When a delivery robot runs into something, its thin plastic skirt must not take the blow alone. This part backs the skirt at the nose and passes the push to the chassis.

Datum: x rearward from the drive axle, y from the centre line, z from the floor, in mm.

- Skirt's inner face at this height: x=-262.6 on the centre line, bowed to radius 1,497 as far as y=±118, then corners of radius 119.
- Two steel stays, 3 mm thick, come down from the chassis to z=41.8 at y=±65, from x=-256 to -240.
- Two castors swivel about (-185,±137) and sweep a radius of 60.
- A light strip 7 wide and 3 high is stuck underneath, along the front edge. Nothing may hang below z=34.
- Load: 350 N rearward, anywhere within y=±128, when the drive stalls against an obstacle.
- Indoor floors, mopped daily. 2,000 a year.

The load lies in the plane of the floor, so a flat plate on edge to it is stiff without any bends. It is laser cut from 4.76 mm S355, which welds to the stays, and is powder coated against mop water.

The front edge follows the skirt at a distance of 1 mm. The skirt can flex that far and then bears on steel. The straight rear edge at x=-240 leaves 21.6 mm of depth in the middle. Rounded bites of radius 63 at both ends give the castors 3 mm.

The worst push comes at the tip, 63 mm outside a stay: 350 × 0.063 = 22 N m. The plate is 20 mm deep there, so its section modulus is 4.76 × 20.2² / 6 = 324 mm³ and the stress 68 MPa.

Its underside at z=37 leaves exactly the strip's 3 mm above the lowest permitted level.

The part in CadQuery (millimetres):

```python
"""Bumper carrier. Lies close behind the skirt's hem at the nose. x and y are as in the brief; z=0 is the plate's underside, 37 above the floor."""

import cadquery as cq

SIDES = (-1, 1)
FAR = 600  # length of the rectangle that trims the plate
WALL = 3
BAR = 4.76
NOSE_BOW, SIDE_BOW = 1500, 5000
HEM_Z, HEM = 34, (-266, 270, 233, 122, 115)
CREASE_Z, CREASE = 180, (-259, 263, 224, 115, 108)
CARRIER_Z = 37
CARRIER_GAP = 1
CARRIER_BACK = -240
CARRIER_HALF = 128
FRONT_CASTOR = (-185, 137)
CASTOR_ROOM = 63


def plan(outline, inset=0):
    """A bowed nose and sides, and round front corners."""
    nose, _, half, r_front, _ = outline
    s = cq.Sketch().push([(nose + NOSE_BOW, 0)]).circle(NOSE_BOW - inset).reset()
    for side in SIDES:
        s = s.push([(0, side * (half - SIDE_BOW))]).circle(SIDE_BOW - inset, mode="i").reset()
    return s.vertices("<X").fillet(r_front - inset).reset()


def hem_line(z):
    return [a + (b - a) * (z - HEM_Z) / (CREASE_Z - HEM_Z) for a, b in zip(HEM, CREASE)]


# the plate's front edge follows the inside of the skirt
outline = (
    plan(hem_line(CARRIER_Z + BAR), WALL + CARRIER_GAP)
    .push([(CARRIER_BACK - FAR / 2, 0)])
    .rect(FAR, 2 * CARRIER_HALF, mode="i")
    .reset()
    .push([(FRONT_CASTOR[0], side * FRONT_CASTOR[1]) for side in SIDES])
    .circle(CASTOR_ROOM, mode="s")
    .reset()
    .vertices("<Y or >Y")
    .fillet(1)
    .reset()
)

result = cq.Workplane("XY").placeSketch(outline).extrude(BAR)
```
